A channel selector's rotor leads a thin tube from its axis out to a circle of ports; this is its shaft. Measured down from the top, 12 mm bearings sit at 0 to 5 and 135 to 140 mm. A disc with a 14.47 mm bore rests at 18 mm on two M3 screws 21 mm apart. A belt pulley of 12 mm bore clamps at 159 mm. The 2.5 mm tube enters on the axis through a 5.95 mm bush, 10 mm long, in the lower end at 164 mm. At 108 mm it turns off the axis by 40 degrees. A 4 mm pin at 127 mm, opposite the tube, signals home. Peak torque is 1.6 N m, indoors and dry; 150 a year.

The tube has to start on the axis and leave through the side, so the shaft is hollow below and slotted above. A 5.98 mm bore, 38 mm deep, takes the bush and the tube's straight end. A slot 4.2 mm wide and 84 mm long opens one side past the axis. It is longer than the tube's exit needs, so the bent tube can go in from the side and then slide down into the bore.

The body is 28 mm across, which leaves 2 mm of metal outside the disc's M3 threads. Above it a 14.4 mm spigot centres the disc. Both journals are 12 mm, with a shoulder at each bearing. A flat 1 mm deep on the last 8 mm takes the pulley's set screw. The pin's hole is 9 mm deep and stops 2 mm short of the bore.

Aluminium 6061-T6 keeps the rotor light to start and stop. All diameters are turned, then slot, flat and holes milled.

CAD program (build123d, mm):

```python
"""Rotor shaft. The guide tube comes up its hollow end, and leaves the axis through a slot."""

from build123d import *

UP = (0, 0, 1)
DOWN = (0, 0, -1)
REAR = (1, 0, 0)
FAR = (0, 1, 0)
SIDES = (-1, 1)                         # near, far
HANG = (Align.CENTER, Align.CENTER, Align.MAX)
PITCH = {3: 0.5, 4: 0.7, 5: 0.8, 6: 1, 8: 1.25, 10: 1.5, 12: 1.75}
TAP_DRILL = {3: 2.5, 4: 3.3, 5: 4.2, 6: 5, 8: 6.8, 10: 8.5, 12: 10.2}
DOWEL = 4                               # the home pin, ISO 2338 m6: pressed into the shaft, its other end free
DOWEL_PRESS = DOWEL - 0.02
LEAD_IN = 0.5
B6801 = (12, 21, 5)
WALL = 5
SHAFT_FLAT = 1
SELECTOR_Z = -135
ROTOR_D = 28
ROTOR_END = -164
DISC_Z = (-17.95, -11.6)
DISC_SCREWS = 21
FUNNEL = (6, 10)
ROTOR_HOLLOW = 38
ROTOR_SLOT, ROTOR_SLOT_Z, ROTOR_SLOT_FLOOR = (84, 4.2), -88, 1.7
FLAG_Z = -127
FLAG_DEPTH = 9


def at(x=0, y=0, z=0, way=UP):
    """A place whose z points along way."""
    return Plane((x, y, z), x_dir=FAR if abs(Vector(way).X) > 0.5 else REAR, z_dir=way).location


def bore(diameter, depth):
    """A hole that runs down from each of the current locations."""
    Cylinder(diameter / 2, depth, align=HANG, mode=Mode.SUBTRACT)


def tapped(size, depth):
    """A blind thread, with room under it for the tap."""
    bore(size, depth)
    bore(TAP_DRILL[size], depth + 2.5 * PITCH[size])


def seat(diameter, depth):
    """A bore that something is fitted into, with its lead-in."""
    bore(diameter, depth)
    Cone(diameter / 2, diameter / 2 + LEAD_IN, LEAD_IN, align=HANG, mode=Mode.SUBTRACT)


def half_section(*corners):
    """The half section of a round piece from corners (radius, z); a third number chamfers that corner."""
    points = []
    for before, (r, z, *size), after in zip(corners[-1:] + corners, corners, corners[1:] + corners[:1]):
        here = Vector(r, z)
        points += [here + (Vector(*other[:2]) - here).normalized() * size[0] for other in (before, after)] if size else [here]
    with BuildSketch(Plane.XZ) as section:
        Polygon(*points, align=None)
    return section.sketch


def block(x, y, z):
    """A box between two values on each axis."""
    return Solid.make_box(x[1] - x[0], y[1] - y[0], z[1] - z[0], Plane((x[0], y[0], z[0])))


def rotor_blank():
    journal, body = B6801[0] / 2, ROTOR_D / 2
    section = half_section((0, -WALL + B6801[2]), (journal, -WALL + B6801[2], LEAD_IN), (journal, -WALL), (7.2, -WALL, 0.2), (7.2, DISC_Z[0]), (body, DISC_Z[0], 0.3),
                           (body, SELECTOR_Z + 2, LEAD_IN), (7.2, SELECTOR_Z + 2), (7.2, SELECTOR_Z), (journal, SELECTOR_Z), (journal, ROTOR_END, LEAD_IN), (0, ROTOR_END))
    with BuildPart() as shaft:
        revolve(section, Axis.Z)
        with Locations(at(0, 0, ROTOR_END, DOWN)):
            seat(FUNNEL[0] - 0.02, ROTOR_HOLLOW)
    return shaft.part


journal, body, blank = B6801[0] / 2, ROTOR_D / 2, rotor_blank()
with BuildPart() as shaft:
    add(blank)
    with BuildSketch(Plane.YZ.offset(ROTOR_SLOT_FLOOR)):
        with Locations((0, ROTOR_SLOT_Z)):
            SlotOverall(*ROTOR_SLOT, rotation=90)
    extrude(amount=-20, mode=Mode.SUBTRACT)
    add(block((journal - SHAFT_FLAT, 10), (-10, 10), (ROTOR_END, ROTOR_END + 8)), mode=Mode.SUBTRACT)
    with Locations(at(body, 0, FLAG_Z, REAR)):
        bore(DOWEL_PRESS, FLAG_DEPTH)
    with Locations(*[(0, side * DISC_SCREWS / 2, DISC_Z[0]) for side in SIDES]):
        tapped(3, 9)

result = shaft.part
```
